Frame of a small peristaltic pump, between its motor and an instrument's top plate. Datum: motor face z = 0, shaft axis x = y = 0; mm.
- Motor: 42.3 square, pilot 22 × 2, four M3 on a 31 square, 5 shaft.
- Top plate: M3 holes at (0, ±26.5). Nothing may stand below z = 0.
- Two hose adapters at y = ±21, z = 16.5, lifted out upward. Shoulders 9.6 across with flats 8.2 apart bear at x = -30.3; necks 8, flats 6. Each is pulled toward +x by up to 19 N and must not turn.
- Latch post, 6 diameter, at (-5.5, 32), foot at z = 4.5, M3 screw from below; 33 N toward +x at z = 16.5.
- Pivot bush 7 × 5 at (8, -27.5), top at z = 7; 38 N sideways at z = 16.5. A 7.3 clip goes on below it.
- Rotor underside at z = 7, with a recess 9.4 wide and 2.5 deep.
- Spilled water, ethanol or bleach must not run down the shaft.
- 5,000 a year.

One piece has to place motor, pivot, post and adapters, so I mould it in glass-filled PPS, which is stiff and stands the liquids.

The plate is 6.5 mm thick. Pockets 3.5 mm deep from below leave a 3 mm deck on 2 mm ribs, with solid bosses at the screws, post and bush. The deck is flat and open on three sides. A collar 2.5 mm high round the shaft reaches into the rotor's recess and keeps spills out.

The front wall rises to z = 22.5 mm, thickens toward its foot and has a gusset at each end against the tube's pull. Its slots open upward, in line with the mould's pull, with bevelled entries. A slide forms the adapters' seats and the 1 mm recesses that hold their shoulders.

The post stands in a socket 2 mm deep, so the socket's wall helps the screw against the latch's pull. Its screw head and the pivot's clip are sunk in the underside. The bush's seat is reamed.

CAD program (CadQuery, mm):

```python
"""Base. It is built from the motor's face at z = 0; the heights named _Z count from the motor's rear end, MOTOR_L lower."""

from math import atan2, degrees, hypot, radians, tan
import cadquery as cq

DRAFT, CORE_R = 0.75, 0.6
SLOPE = tan(radians(DRAFT))
M3_CLEAR = 3.4
M3_BORE = 6
MOTOR_SINK, PAN_SINK = 2.3, 2.7
MOTOR_L = 48
MOTOR_PITCH = 31
PILOT_D = 22
TUBE_Y = 21
TUBE_Z = 64.5
BASE_FRONT, BASE_REAR, BASE_W, BASE_Y, BASE_T = -32.5, 32, 71, 2, 6.5
BASE_LEFT, BASE_RIGHT = BASE_Y + BASE_W / 2, BASE_Y - BASE_W / 2
FRONT_R, REAR_R = 1.5, 4
DECK_Z = MOTOR_L + BASE_T
WALL_H, WALL_T, WALL_FOOT, GUSSET_L, GUSSET_T = 22.5, 3.6, 4.4, 13, 3
SEAT_W, SEAT_DEEP, ENTRY_W, ENTRY_H = 11, 1.2, 8.3, 1.3
RECESS_DEEP, SLOT_PLAY = 1, 0.3  # each adapter's shoulder drops into a recess of its own outline
POCKET_DEEP, RIM, RIB, RIB_FRONT, SPINE, BOSS_D, RING_D = 3.5, 3, 2, -24.5, 4.5, 10.5, 28
FRONT_RIM = 5  # the pockets stop just short of the wall and leave its foot solid
WEB_CORE, WEB_CORE_D = (1.5, 33.5), 2.5  # the web beside the post is cored from below, lest it sink
MOUNT_PITCH, MOUNT_SINK = 53, 3
DAM_D, DAM_BORE, DAM_H = 8.4, 6.2, 2.5  # a collar round the shaft reaches up into the rotor and keeps spills from the motor
MOTOR_HOLES = [(x * MOTOR_PITCH / 2, y * MOTOR_PITCH / 2) for x in (-1, 1) for y in (-1, 1)]
MOUNT_HOLES = [(0, y * MOUNT_PITCH / 2) for y in (-1, 1)]
ROTOR_GAP = 0.5
ROTOR_H = 19.5
ROTOR_Z = DECK_Z + ROTOR_GAP
CAP_Z = ROTOR_Z + ROTOR_H
BLOCK_H = 19.5
BLOCK_Z = CAP_Z - BLOCK_H  # the pump's pressure block turns with the pivot and stands on the end of the pivot's bush, clear of the deck
PIVOT = (8, -27.5)
PIVOT_BOSS = 13
BUSH_D, BUSH_L = 7, 5  # wrapped bush 5 x 7 x 5
CLIP_D = 7.3
CLIP_ROOM = 8
BUSH_Z = BLOCK_Z - BUSH_L
POST = (-5.5, 32)
POST_D, POST_SINK = 6, 2  # its foot stands in a socket of the deck
ADAPTER_D = 9.6
ADAPTER_AF = 8.2
SHANK_D = 8
SHANK_AF = 6


def rounded(pockets):
    """The outlines of moulded pockets with their corners rounded, less those too small for the steel."""
    return [f.outerWire().offset2D(-CORE_R)[0].offset2D(CORE_R)[0] for f in pockets if f.Area() > 10]


def flatted(d, af):
    """A circle with a flat on either side, toward +x and -x."""
    return cq.Sketch().circle(d / 2).rect(af, d, mode="i")


plan = (
    cq.Sketch()
    .push([((BASE_FRONT + BASE_REAR) / 2, BASE_Y)])
    .rect(BASE_REAR - BASE_FRONT, BASE_W)
    .reset()
    .vertices(">X")
    .fillet(REAR_R)
    .reset()
)
base = cq.Workplane("XY").placeSketch(plan).extrude(WALL_H, taper=DRAFT)
base = base.faces("<Z").edges("<X").fillet(FRONT_R)

# Deck, with a leaning wall between two gussets
crest = BASE_FRONT + WALL_T
for foot, width in ((GUSSET_L, BASE_W), (WALL_FOOT, BASE_W - 2 * GUSSET_T)):
    base = base.cut(
        cq.Workplane("XY", origin=(0, 0, BASE_T))
        .center(BASE_FRONT + foot, BASE_Y)
        .rect(BASE_W, width, centered=(False, True))
        .workplane(offset=WALL_H - BASE_T)
        .center(crest - BASE_FRONT - foot, 0)
        .rect(BASE_W + foot, width + 1, centered=(False, True))
        .loft(ruled=True)
    )

# For each adapter a seat, the recess in its floor, and a slot with a bevelled entry for the neck
ports, rise = [(y, TUBE_Z - MOTOR_L) for y in (-TUBE_Y, TUBE_Y)], MOTOR_L + WALL_H - TUBE_Z
front = cq.Workplane("YZ", origin=(BASE_FRONT, 0, 0))
base = base.cut(front.pushPoints(ports).circle(SEAT_W / 2).extrude(SEAT_DEEP))
base = base.cut(front.pushPoints(ports).rect(SEAT_W, rise, centered=(True, False)).extrude(SEAT_DEEP))
recess = flatted(ADAPTER_D + SLOT_PLAY, ADAPTER_AF + SLOT_PLAY)
base = base.cut(front.pushPoints(ports).placeSketch(recess).extrude(SEAT_DEEP + RECESS_DEEP))
half = (SHANK_AF + SLOT_PLAY) / 2
side = [(half, 0), (half, rise - ENTRY_H), (ENTRY_W / 2, rise)]
neck = (
    flatted(SHANK_D + SLOT_PLAY, 2 * half)
    .polygon([*side, *[(-y, z) for y, z in side[::-1]], side[0]])
    .clean()
)
base = base.cut(front.pushPoints(ports).placeSketch(neck).extrude(GUSSET_L))

# Ribbed underside
field_front, field_rear = BASE_FRONT + FRONT_RIM, BASE_REAR - RIM
pockets = (
    cq.Sketch()
    .push([((field_front + field_rear) / 2, BASE_Y)])
    .rect(field_rear - field_front, BASE_W - 2 * RIM)
    .reset()
)
for x in (RIB_FRONT, field_rear):
    for y in (BASE_RIGHT + RIM, BASE_LEFT - RIM):
        pockets = (
            pockets.push([(x / 2, y / 2)])
            .slot(hypot(x, y), RIB, angle=degrees(atan2(y, x)), mode="s")
            .reset()
        )
pockets = (
    pockets.rect(BASE_W, SPINE, mode="s")
    .circle(RING_D / 2, mode="s")
    .push([*MOTOR_HOLES, *MOUNT_HOLES, POST])
    .circle(BOSS_D / 2, mode="s")
    .reset()
    .push([PIVOT])
    .circle(PIVOT_BOSS / 2, mode="s")
    .reset()
    .polygon(
        [
            (0, MOUNT_PITCH / 2),
            (BOSS_D / 2, MOUNT_PITCH / 2),
            (BOSS_D / 2, BASE_LEFT),
            (0, BASE_LEFT),
            (0, MOUNT_PITCH / 2),
        ],
        mode="s",
    )
    .polygon(
        [
            (-BOSS_D / 2, BASE_RIGHT),
            (PIVOT[0], BASE_RIGHT),
            PIVOT,
            (-BOSS_D / 2, -MOUNT_PITCH / 2),
            (-BOSS_D / 2, BASE_RIGHT),
        ],
        mode="s",
    )
    .clean()
)
base = base.cut(
    cq.Workplane("XY")
    .newObject(rounded(pockets.faces().vals()))
    .toPending()
    .extrude(POCKET_DEEP, taper=DRAFT)
)
pilot = cq.Solid.makeCone(PILOT_D / 2 + 0.1, PILOT_D / 2 + 0.1 - POCKET_DEEP * SLOPE, POCKET_DEEP)
base = base.cut(cq.Workplane(obj=pilot))

deck = cq.Workplane("XY", origin=(0, 0, BASE_T))
base = base.union(deck.circle(DAM_D / 2).extrude(DAM_H))
base = base.cut(cq.Workplane("XY").circle(DAM_BORE / 2).extrude(BASE_T + DAM_H))
base = base.copyWorkplane(deck).pushPoints(MOTOR_HOLES).cboreHole(M3_CLEAR, M3_BORE, MOTOR_SINK)
base = base.copyWorkplane(deck).pushPoints(MOUNT_HOLES).cboreHole(M3_CLEAR, M3_BORE, MOUNT_SINK)
base = base.copyWorkplane(deck).pushPoints([POST]).cboreHole(M3_CLEAR, POST_D + 0.2, POST_SINK)
base = base.copyWorkplane(deck).pushPoints([PIVOT]).hole(BUSH_D)

base = base.cut(cq.Workplane("XY").pushPoints([POST]).circle(M3_BORE / 2).extrude(PAN_SINK))
base = base.cut(cq.Workplane("XY").pushPoints([WEB_CORE]).circle(WEB_CORE_D / 2).extrude(POCKET_DEEP))
base = base.cut(  # the way in for the pivot's clip
    cq.Workplane("XY")
    .pushPoints([(PIVOT[0] + CLIP_D / 2, PIVOT[1])])
    .slot2D(CLIP_D + CLIP_ROOM, CLIP_ROOM)
    .extrude(BUSH_Z - MOTOR_L)
)

result = base
```
